On a small racing hovercraft, this piece holds a thrust fan above the deck. The fan's duct has a round socket that enters from the front, 7.6 mm across at the mouth and narrowing by 0.55° a side. Its axis is level, 21.5 mm above the deck. Measured aft from the holder's front face, the socket has a key underneath, 0.9 wide and 0.6 proud, ending at 2.5; a catch 0.35 proud from 3.5 to 5.5; and an opening on top from 7.5 for the motor's leads. The 1 mm deck offers a 2.2 mm hole at 8, and lengthwise slots 4.2 x 2.2 centred at 1.7 and 16.7. Thrust is 0.1 N, but a wall can push sideways with 5 N on the duct's lip, 19 mm above the axis and 9 ahead of the front face. The duct must come out by hand. We make 2,000 a year.

The side knock sizes this piece, since the thrust is tiny. I print it in PETG on its front face: the sleeve comes out round, and a sideways load bends the fin along its layers, not across them.

The fin is 2 mm thick, with a leading post 5 mm long that tapers from 5.4 mm wide at the foot to 2.6 at the axis. Just under the sleeve the post is 3.4 mm wide, so 5 N acting 24.7 mm higher gives 124 N·mm / 9.6 mm³ = 13 MPa, counting the post alone. PETG takes about three times that. The lip's place ahead of the post adds a twist of 5 x 11.5 = 58 N·mm, or about 4 MPa of shear.

The sleeve is 0.15 mm tight on the socket, and a 0.6 mm slit lets it spring. An inner groove takes the catch, and spreading the slit releases it. A keyway stops the duct turning. The raked rear edge leaves most of the lead opening clear. One M2 screw from below meets a nut trapped in the foot, and two tongues in the slots keep the fan straight.

The part in build123d (millimetres):

```python
"""Motor holder. A slit sleeve for the duct's socket, on a fin with a thick leading post, a flared foot and a trapped nut."""

import math
from build123d import *

ON_BASE = (Align.CENTER, Align.CENTER, Align.MIN)
DECK_T = 1
M2_PRINTED = 2.4
NUT_AF, NUT_H = 4, 1.6
TAB_W, TAB_L = 2, 4  # two tongues line up each printed holder in the deck
TAB_FLAT = 0.3
LEAD_IN = 0.3
SOCKET_R = 3.8
SOCKET_KEY = (0.9, 0.6, 2.5)  # wide, proud, long
CATCH_OUT = 0.35
CATCH_L = 2
CATCH_Z = -3.5
CATCH_CREST, CATCH_PLAY = 0.4, 0.2
DRAFT, SEAT_DRAFT = 1, 0.55
THRUST_H = 21.5  # above the deck
SLEEVE_R = 5.7
SLEEVE_GRIP = 0.15
SLIT_W, SLIT_ANGLE = 0.6, 50  # from straight down; the slit sleeve springs round the socket as a soft one would
SLEEVE_TOP_L, SLEEVE_LOW_L = 8, 11.5
WEB_T, WEB_BLEND = 2, 3
POST_T, POST_L = 2.6, 5  # the fin thickens ahead of the nut to take side blows, from the foot's width to this at the axis
FOOT_W, FOOT_L, FOOT_H, FOOT_FLARE_H = 5.4, 20, 1.2, 5.5
BOSS_D, BOSS_H, BOSS_Y = 7, 4.2, -8
NUT_PLAY = 0.1
NUT_WINDOW = (5.2, 2, 0.5)  # long, high, corner radius
HOLDER_TAB_PITCH = 15


def corners_at(sketch, x, y):
    return [v for v in sketch.vertices() if abs(abs(v.X) - x) < 0.01 and abs(v.Y - y) < 0.01]


TAB_Y = TAB_L / 2 - TAB_FLAT  # the first tongue's middle, from the face that its holder is printed on


def lean(height, angle=DRAFT):
    return height * math.tan(math.radians(angle))


def catch(play=0):
    """Corners (r, z) of the socket's catch, grown by play: a ramp from the tail's side, and a square back."""
    r = SOCKET_R + lean(CATCH_Z, SEAT_DRAFT)
    back, toe, crest = CATCH_Z + play, CATCH_Z - CATCH_L - play, r + CATCH_OUT + play / 2
    return [(r - 0.4, back), (r - 0.4, toe), (r - 0.1, toe), (crest, CATCH_Z - CATCH_CREST - play), (crest, back)]


def tongues(face_y, way, pitch):
    """The first is flush with the face that its holder is printed on; the second begins with a ramp, to print without support."""
    start = TAB_Y + pitch - TAB_L / 2
    with BuildPart(mode=Mode.PRIVATE) as tabs:
        with BuildSketch():
            with Locations(*[(0, face_y + way * (TAB_Y + k * pitch)) for k in (0, 1)]):
                SlotOverall(TAB_L, TAB_W, rotation=90)
        extrude(amount=-DECK_T)
        chamfer(tabs.edges().group_by(Axis.Z)[0], LEAD_IN)
        with BuildSketch(Plane.YZ):
            for cut in ([(0, 1), (0, -2), (-1, -2), (-1, 1)], [(start - 0.5, 0.6), (start + 2.1, -2), (start - 0.5, -2)]):
                Polygon(*[(face_y + way * y, z) for y, z in cut[::-way]], align=None)
        extrude(amount=TAB_W, both=True, mode=Mode.SUBTRACT)
    return tabs.part


neck_z = THRUST_H - math.sqrt(SLEEVE_R**2 - (WEB_T / 2) ** 2)
bore = SOCKET_R - SLEEVE_GRIP / 2
with BuildPart() as holder:
    with BuildSketch(Plane.XZ) as section:
        side = [(FOOT_W / 2, 0), (FOOT_W / 2, FOOT_H), (WEB_T / 2, FOOT_FLARE_H), (WEB_T / 2, THRUST_H)]
        Polygon(*side, *[(-x, z) for x, z in reversed(side)], align=None)
        with Locations((0, THRUST_H)):
            Circle(SLEEVE_R)
        fillet(corners_at(section, WEB_T / 2, neck_z), WEB_BLEND)
    extrude(amount=FOOT_L)
    with BuildSketch(Plane.YZ):  # raked trailing edge
        Polygon((0, 0), (0, THRUST_H + SLEEVE_R + 0.1), (-SLEEVE_TOP_L, THRUST_H + SLEEVE_R + 0.1), (-SLEEVE_LOW_L, THRUST_H - SLEEVE_R), (-FOOT_L, FOOT_H), (-FOOT_L, 0), align=None)
    extrude(amount=2 * SLEEVE_R, both=True, mode=Mode.INTERSECT)
    with BuildSketch(Plane.XZ):  # post
        side = [(FOOT_W / 2, 0), (FOOT_W / 2, FOOT_H), (POST_T / 2, THRUST_H)]
        Polygon(*side, *[(-x, z) for x, z in reversed(side)], align=None)
    extrude(amount=POST_L)
    with Locations((0, BOSS_Y)):
        Cylinder(BOSS_D / 2, BOSS_H, align=ON_BASE)
    with BuildSketch(Plane.YZ):  # window that the nut goes in by
        with Locations((BOSS_Y, BOSS_H)):
            RectangleRounded(*NUT_WINDOW, align=(Align.CENTER, Align.MIN))
    extrude(amount=BOSS_D, both=True, mode=Mode.SUBTRACT)
    with BuildSketch(Plane.XY.offset(BOSS_H - NUT_H)):
        with Locations((0, BOSS_Y)):
            RegularPolygon((NUT_AF + NUT_PLAY) / 2, 6, major_radius=False, rotation=90)
    extrude(amount=NUT_H + NUT_WINDOW[2], mode=Mode.SUBTRACT)
    with Locations((0, BOSS_Y)):
        Cylinder(M2_PRINTED / 2, BOSS_H, align=ON_BASE, mode=Mode.SUBTRACT)
    with Locations(Plane.XZ * Pos(0, THRUST_H)):
        Cone(bore, bore - lean(FOOT_L, SEAT_DRAFT), FOOT_L, align=ON_BASE, mode=Mode.SUBTRACT)  # tapered like the socket
        Cone(bore + LEAD_IN, bore - LEAD_IN, 2 * LEAD_IN, align=ON_BASE, mode=Mode.SUBTRACT)
        with Locations((0, -SOCKET_R)):
            Box(SOCKET_KEY[0] + 0.4, 2 * SOCKET_KEY[1] + 0.4, SOCKET_KEY[2], align=ON_BASE, mode=Mode.SUBTRACT)
        with Locations(Rot(0, 0, SLIT_ANGLE)):
            Box(SLIT_W, SLEEVE_R + 1, FOOT_L, align=(Align.CENTER, Align.MAX, Align.MIN), mode=Mode.SUBTRACT)
    with BuildSketch(Plane.XY.offset(THRUST_H)):  # groove for the socket's catch
        Polygon(*catch(CATCH_PLAY), align=None)
    revolve(axis=Axis((0, 0, THRUST_H), (0, 1, 0)), mode=Mode.SUBTRACT)
    add(tongues(0, -1, HOLDER_TAB_PITCH))

result = holder.part
```
